- Reinforce the lower front corner, or toe, of a manipulator's first boom, where a lift cylinder is anchored. One piece goes on each outer face.
- Datum: shoulder pivot centre, x along the boom, y square to it.
- The boom side is 8 mm steel plate. Its edge runs R51 round the pivot and R33 round the toe pin. Between toe and boom it follows an R150 hollow centred at (64, −201).
- A 70 mm boss stands out of the plate at the pivot and must be joined to the reinforcement.
- Toe pin: 30 mm, at (−130, −155). An M8 screw for its retaining flag passes at (−108, −129).
- The neighbouring fork runs 8 mm from the boom's face.
- Load: 59 kN push or 40 kN pull, shared by both sides, within about 6° of x.
- Outdoor dirt and wet. 50 a year.

The toe needs more thickness only near its pin and root, so I add a local plate instead of thickening the whole boom side. It is laser-cut S355, which welds to the boom without any tooling.

The fork leaves 8 mm. A 6 mm plate keeps 2 mm clear and brings the toe to 14 mm. Each side takes 29.6 kN, so pressure at the 30 mm pin falls from 123 MPa on 8 mm to 70 MPa on 14.

The outline follows the boom's edge 4 mm inside it, leaving a ledge for the weld. A rounded tail runs up the boom to x = 180 and carries the load into the boom beyond the hollow. The 82 mm hole leaves 6 mm all round the boss, so the plate can be welded to it as well. The pin hole is bored together with the boom's after welding, and the flag's screw gets a 9 mm clearance hole. Laser-cut at its finished 30 mm, the pin hole would leave nothing to bore, so I cut it at 27 mm, for 1.5 mm of metal all round. The boom side's hole needs the same metal, and I ask its designer to cut that at 27 mm too.

CAD program (OpenSCAD, mm):

```openscad
// Toe doubler.

$fn = 192;

KEEPER_ARM = 34;
FIRST_HALF = 51;
FIRST_TOE = [-130, -155];
FIRST_TOE_D = 30;
FIRST_TOE_KEEPER = 50;
TOE_R = 33;
TOE_HOLLOW = [64, -FIRST_HALF - 150, -150];
// a plate on each side of the toe, welded round its edge and to the boss
DOUBLER_T = 6;
DOUBLER_INSET = 4;
DOUBLER_TAIL = [160, -27, 20];
DOUBLER_HOLE = 82;
BORE_STOCK = 1.5;  // left all round the pin hole, which is bored to size with the boom's after welding
eps = 0.01;

function polar(r, angle, centre) =
    [centre[0] + r * cos(angle), centre[1] + r * sin(angle)];

// The angle at which a belt's run from one circle [x, y, r] to the next faces out.
function outward(first, second) =
    let (dx = second[0] - first[0], dy = second[1] - first[1])
    atan2(dy, dx) - acos((first[2] - second[2]) / norm([dx, dy]));

// The outline of a belt drawn anticlockwise round circles [x, y, r]; r < 0 is a hollow.
function belt(circles) =
    let (n = len(circles))
    [for (i = [0 : n - 1])
        let (
            c = circles[i],
            start = outward(circles[(i + n - 1) % n], c),
            end = outward(c, circles[(i + 1) % n]),
            way = sign(c[2]),
            turn = way * ((way * (end - start) + 720) % 360),
            steps = ceil(abs(turn) * $fn / 360)
        )
        for (k = [0 : steps]) polar(c[2], start + turn * k / steps, c)];

// An outline less round holes [x, y, d].
module pierced(outline, holes) {
    difference() {
        polygon(outline);
        for (h = holes)
            translate([h[0], h[1]]) circle(d = h[2]);
    }
}

module plate(outline, thickness, holes = []) {
    linear_extrude(thickness) pierced(outline, holes);
}

keeper_at = polar(KEEPER_ARM, FIRST_TOE_KEEPER, FIRST_TOE);

inset = [
    for (c = [[0, 0, FIRST_HALF], [FIRST_TOE[0], FIRST_TOE[1], TOE_R], TOE_HOLLOW])
        [c[0], c[1], c[2] - DOUBLER_INSET]
];

plate(belt(concat(inset, [DOUBLER_TAIL])), DOUBLER_T, [
    [0, 0, DOUBLER_HOLE],
    [FIRST_TOE[0], FIRST_TOE[1], FIRST_TOE_D - 2 * BORE_STOCK],
    [keeper_at[0], keeper_at[1], 9]
]);
```
